A robot's upper arm is an open channel with wires and hoses in it. This cover closes most of its length; a separate cap closes the elbow end. Datum: shoulder axis at x = 0, elbow axis at x = 270 mm, y outward.

- The arm's rim lies at y = 112. Its outline has radius 80 about the shoulder axis and 63 about the elbow axis, joined by hollow flanks of 620 mm radius.
- The cap's edge is an arc about the elbow axis, of 67.8 mm radius at the rim and 0.5 mm less at the top.
- M4 threads in the rim's bosses: x = 70, z = ±36 and x = 205, z = ±47.
- Hoses rise to y = 137 near the centre line.
- Trainees touch and bump it; no sharp edges.
- It carries no arm load.
- Dry rooms, 1,000 a year.

A rounded shell that only guards wires and hands is a moulding job. ABS takes bumps and comes out white without paint, and 1,000 a year can carry the mould.

The shell is about 2.5 mm thick. The outside follows the arm's rim and rolls over to a flat top at y = 151, so there is no hard edge between side and top. Inside, the roof is at 148.5 mm, over 11 mm above the hoses.

At the elbow end the edge is an arc of 68.2 mm radius at the rim, drafted by 0.75°. The seam to the cap opens from 0.4 mm there to about 2 mm at the top, of which 0.5 mm is the rounding of the edge. Four tubes sink the screws to the rim, where they clamp 2.5 mm of plastic straight onto the metal; the domed wall isn't loaded. The tubes are 10.4 mm inside for the flanged M4 heads, have 1.8 mm walls and taper by 0.75° a side for release.

A hand can reach the seam and the tube mouths. Left plain, the shell would run out to a point of about 24° at both ends of the seam, and the mouths of the tubes at x = 205 would have outer lips of about 30°. So the outer edges along the seam and round all four tube mouths are rounded to a radius of 0.5 mm. That takes about 2 mm off each point and 1.4 mm off each lip.

CAD program (CadQuery, mm):

```python
"""Arm cover."""

import math
import cadquery as cq

UPPER_ARM = 270
J3_AT = (UPPER_ARM, 0)
CLEAR = {4: 4.5}
FLANGED_HEAD = {4: (9.4, 2.5)}  # ISO 7380-2: flange diameter, key
COVER_WALL = 2.5
WELL_WALL = 1.8  # of the tubes that sink the cover screws
SEAM = 0.4
EDGE_R = 0.5  # of the outer edges along the seam and round the mouths of the tubes
ARM, ARM_WAIST = [(0, 0, 80), (*J3_AT, 63)], 620
ARM_RIM = 112
ARM_COVER = [(ARM_RIM, 0), (126, 1.5), (138, 7), (146, 17), (150, 33), (151, 47)]  # y, inset
# The outside starts below the rim and runs level into the flat top, so that the seam's edge is one smooth line and can be rounded
ARM_SKIN = [(ARM_RIM - 7, -0.75), *ARM_COVER, (151, 49), (151, 52), (151, 55)]
ARM_SEAM_R = 68  # the two covers meet in an arc about J3
ARM_COVER_SCREWS = [(70, -36), (70, 36), (205, -47), (205, 47)]


def rod(d, a, b, places, taper):
    """Round bars along y from a to b; d holds at a, and taper narrows them toward b."""
    end = d / 2 - (b - a) * math.tan(math.radians(taper))
    return cq.Workplane().newObject(
        [cq.Solid.makeCone(d / 2, end, b - a, cq.Vector(x, a, z), cq.Vector(0, 1, 0)) for x, z in places]
    )


def slab(x, y, z):
    """A block between two values on each axis."""
    return cq.Workplane(origin=(x[0], y[0], z[0])).box(x[1] - x[0], y[1] - y[0], z[1] - z[0], centered=False)


def even(rows, count):
    """Rows at even steps, on curves that pass through the given ones and never overshoot them."""
    steps = [math.dist(a, b) for a, b in zip(rows, rows[1:])]
    rates = [[(v - u) / h for u, v in zip(a, b)] for a, b, h in zip(rows, rows[1:], steps)]
    slopes = [rates[0], *([2 * p * q / (p + q) if p * q > 0 else 0 for p, q in zip(a, b)] for a, b in zip(rates, rates[1:])), rates[-1]]
    out = []
    for i in range(count):
        s, k = i * sum(steps) / (count - 1), 0
        while k < len(steps) - 1 and s > steps[k]:
            s, k = s - steps[k], k + 1
        t, h = s / steps[k], steps[k]
        out.append([(1 + 2 * t) * (1 - t) ** 2 * a + t * (1 - t) ** 2 * h * p + t * t * (3 - 2 * t) * b + t * t * (t - 1) * h * q
                    for a, b, p, q in zip(rows[k], rows[k + 1], slopes[k], slopes[k + 1])])
    return out


def lobes(y, inset):
    """The side outline round the two circles of the arm, joined by the arcs of its waist."""
    (ax, az, ra), (bx, bz, rb) = ARM
    a, b = cq.Vector(ax, az), cq.Vector(bx, bz)
    ra, rb, reach, span = ra - inset, rb - inset, ARM_WAIST + inset, bx - ax
    run = ((reach + ra) ** 2 - (reach + rb) ** 2 + span ** 2) / (2 * span)
    centre = cq.Vector(ax + run, -math.sqrt((reach + ra) ** 2 - run ** 2))
    start, middle, end = [centre + (p - centre).normalized() * reach for p in (a, (a + b) * 0.5, b)]
    return (
        cq.Workplane("XZ", origin=(0, y, 0))
        .moveTo(start.x, start.y)
        .threePointArc((middle.x, middle.y), (end.x, end.y))
        .tangentArcPoint((end.x, -end.y), relative=False)
        .threePointArc((middle.x, -middle.y), (start.x, -start.y))
        .tangentArcPoint((start.x, start.y), relative=False)
        .wire()
        .val()
    )


def pillow(rows):
    """A solid across the robot: the side outline, drawn in by rows (y, inset)."""
    return cq.Workplane(obj=cq.Solid.makeLoft([lobes(y, inset) for y, inset in even(rows, 2 * len(rows) + 2)]))


def lining(rows, wall):
    """The rows (y, inset) of the room inside a pillow."""
    inner = []
    for k, (y, inset) in enumerate(rows):
        (y0, i0), (y1, i1) = rows[max(k - 1, 0)], rows[min(k + 1, len(rows) - 1)]
        share = wall / math.hypot(y1 - y0, i1 - i0)
        inner.append((y - (i1 - i0) * share, inset + (y1 - y0) * share))
    return inner


FAR = 500

well = FLANGED_HEAD[4][0] + 1
well_start = ARM_RIM + COVER_WALL
tube_start = ARM_RIM - 3

outside = (
    pillow(ARM_SKIN)
    .cut(rod(well, well_start, well_start + 60, ARM_COVER_SCREWS, -0.75))
    .cut(
        cq.Workplane("XZ", origin=(0, ARM_RIM - 1, 0))
        .pushPoints(ARM_COVER_SCREWS)
        .circle(CLEAR[4] / 2)
        .extrude(-(COVER_WALL + 2))
    )
)

(y, inset), *rest = lining(ARM_COVER, COVER_WALL)
room = pillow([(y - 1, inset - 0.1), *rest]).cut(
    rod(well + 2 * WELL_WALL, tube_start, tube_start + 60, ARM_COVER_SCREWS, -0.75)
)

zone = slab((-FAR, UPPER_ARM), (ARM_RIM - 2, ARM_RIM + 45), (-FAR, FAR)).cut(
    rod(2 * ARM_SEAM_R + SEAM, ARM_RIM - 2, ARM_RIM + 45, [J3_AT], -0.75)
)

cover = outside.intersect(zone)
# The seam and the tubes are the only cones yet; their edges above the screw seats are the outer ones
cover = (
    cover.faces("%CONE")
    .edges("not %LINE")
    .filter(lambda e: e.Center().y > ARM_RIM + COVER_WALL + 1)
    .fillet(EDGE_R)
)
cover = cover.cut(slab((-FAR, FAR), (0, ARM_RIM), (-FAR, FAR))).cut(room)

result = cover
```
